A lift carriage carries a robot's deck in front of its column. This upright side member, used left and right, joins guide blocks and deck. Distances run from the rail's centreline; heights are above the floor, carriage down.

- Two guide blocks against the inner face, with a 2 mm shim between, heights 264 and 364, M8 threads 40 × 40.
- Deck: underside at 217, M8 threads 387.5 and 532.5 forward, 10 outboard of the inner face. Its rear cover, 280 to 320 forward, hangs to 215.
- Cross ties, M8: 95 forward at 290 and 340; 167 behind at 330 and 380.
- Belt bracket, M8: 59 behind, at 255 and 315.
- Three 7 mm leads pass 43 behind, at 285.
- Hood screws M4: 80 forward and 125 behind, at 320 and 375.
- A driver must pass 85 behind, at 360.
- Hood inside at 420, sloping down to 280 between 130 and 220 forward; base cover at 150 under the deck, and at 194 from 160 forward rearward: leave 20 for fingers.
- Load: 1,500 N down, 460 forward.
- Twenty yearly.

One solid plate takes the load from deck to guide blocks without a joint. It is milled from 20 mm 6061 tooling plate, whose flat faces let the blocks seat true.

The arm's top is lowest where it dips to 213 mm to clear the deck's rear cover. With its underside at 180 mm, 33 mm of height remains. There the load acts 188 mm away: 282 N m on 3,630 mm³ is 78 MPa, against 276 MPa yield. Under the deck, the arm keeps 30 mm over the base cover, and its underside rises to 197 mm toward the tip, where bending fades. Behind the deck, the plate climbs to 415 mm, under the hood. Its underside there, at 220 mm, keeps 26 mm over the base cover. At 212 mm it would leave only 18 mm: 2 mm less than the brief asks, and 7 mm less than the 25 mm that ISO 13854 gives for a finger.

The vertical 9 mm holes for the deck screws run down the middle of the 20 mm thickness. All cross holes go right through, so the same part fits left and right. A 22 × 30 mm port passes the leads, and a 12 mm hole the driver. Anodising protects it.

CAD program (build123d, mm):

```python
"""Carriage cheek. Forward is -Y; the rail's centreline lies at y = 150, the floor at z = 0."""

from build123d import *

PX = (1, 0, 0)
UP = (0, 0, 1)
SIDES = (-1, 1)
CUT = Mode.SUBTRACT
CLEAR = {3: 3.4, 4: 4.5, 5: 5.5, 6: 6.6, 8: 9, 10: 11, 12: 13.5}
PANEL_Z, PANEL_PITCH, PANELS = 190, 725, 4
PANEL_SCREW_INSET = 90
REAR_SCREW_Y, REAR_SCREW_INSET = 235, 170
RAIL_Y = 150
HOOD_SCREWS = {-1: [(70, 375), (70, 320)], 1: [(275, 375), (275, 320)]}
CHEEK_T = 20
DECK_Y = -310
DECK_Z = 215
DECK_T = 2


def aim(at, way):
    """The place of a screw or hole that goes in at a point, along way."""
    return Plane(origin=at, z_dir=-Vector(way)).location


def rod(d, spots, way, length, mode=Mode.ADD):
    with Locations(*[aim(s, way) for s in spots]):
        Cylinder(d / 2, length, align=(Align.CENTER, Align.CENTER, Align.MAX), mode=mode)


def drill(d, spots, way, depth):
    rod(d, spots, way, depth, CUT)


def outline(points, r=0):
    """A polygon with rounded corners; a third number in a point is that corner's own radius."""
    with BuildSketch() as s:
        Polygon(*[p[:2] for p in points], align=None)
        for p in points:
            if radius := (p[2] if len(p) > 2 else r):
                fillet(s.vertices().sort_by_distance((*p[:2], 0))[0], radius)
    return s.sketch


def window(xs, ys, r=0):
    return outline([(xs[0], ys[0]), (xs[1], ys[0]), (xs[1], ys[1]), (xs[0], ys[1])], r)


def centred(w, l, r=0, at=(0, 0)):
    return window((at[0] - w / 2, at[0] + w / 2), (at[1] - l / 2, at[1] + l / 2), r)


def pad(sketch, plane, span, mode=Mode.ADD):
    """Extrudes a sketch over a span along the plane's normal."""
    extrude(plane.offset(min(span)) * sketch, abs(span[1] - span[0]), dir=plane.z_dir, mode=mode)


def corners(dx, dy, at=(0, 0)):
    return [(at[0] + i * dx, at[1] + j * dy) for i in SIDES for j in SIDES]


PANEL_SCREW_Z, REAR_SCREW_Z = ((inset, PANEL_PITCH - inset) for inset in (PANEL_SCREW_INSET, REAR_SCREW_INSET))
BLOCK_Z = (264, 364)
BLOCK_HOLE = 20
PANEL_LEVELS, REAR_LEVELS = ([PANEL_Z + k * PANEL_PITCH + z for k in range(PANELS) for z in zs] for zs in (PANEL_SCREW_Z, REAR_SCREW_Z))
TONGUE_Y = (189, 200)
TONGUE_Z = 285
TONGUE_SCREWS = [(209, j * 30) for j in SIDES]
LEAD_GROOVE = (24, 8)
ARM_Z, ARM_TIP_Z = 180, 197  # a finger has room between arm and base cover
CHEEK = [(-400, ARM_TIP_Z, 4), (-400, 217, 0), (-186, 217, 0), (-174, 213), (-122, 213, 8), (-122, 277), (-55, 277, 20), (35, 415), (330, 415), (330, 295), (285, 295, 20), (240, 220), (-25, 220, 30), (-95, ARM_Z), (-262, ARM_Z), (-368, ARM_TIP_Z)]
TIE_HOLE = 25
TIES = [(55, 315), (317, 355)]
CHEEK_PORT = (22, 30, 7.5, (TONGUE_Y[0] + LEAD_GROOVE[1] / 2, TONGUE_Z))
DECK_FLOOR_Z = DECK_Z + DECK_T
SPAR_Y = (65, 80)
SPAR_MID = sum(SPAR_Y) / 2
BLOCK_SCREWS = [s for z in BLOCK_Z for s in corners(BLOCK_HOLE, BLOCK_HOLE, (RAIL_Y, z))]
TIE_SCREWS = [(y, z + j * TIE_HOLE) for y, z in TIES for j in SIDES]
TONGUE_BOLTS = [(y, TONGUE_Z + z) for y, z in TONGUE_SCREWS]

with BuildPart() as p:
    pad(outline(CHEEK, 12), Plane.YZ, (0, CHEEK_T))
    pad(centred(*CHEEK_PORT), Plane.YZ, (0, CHEEK_T), CUT)
    for d, spots in ((CLEAR[8], BLOCK_SCREWS + TIE_SCREWS + TONGUE_BOLTS), (4, HOOD_SCREWS[-1] + HOOD_SCREWS[1]), (12, [(REAR_SCREW_Y, REAR_LEVELS[0])])):
        drill(d, [(0, *s) for s in spots], PX, CHEEK_T)
    drill(CLEAR[8], [(CHEEK_T / 2, DECK_Y + j * SPAR_MID, ARM_Z) for j in SIDES], UP, DECK_FLOOR_Z - ARM_Z)

result = p.part
```
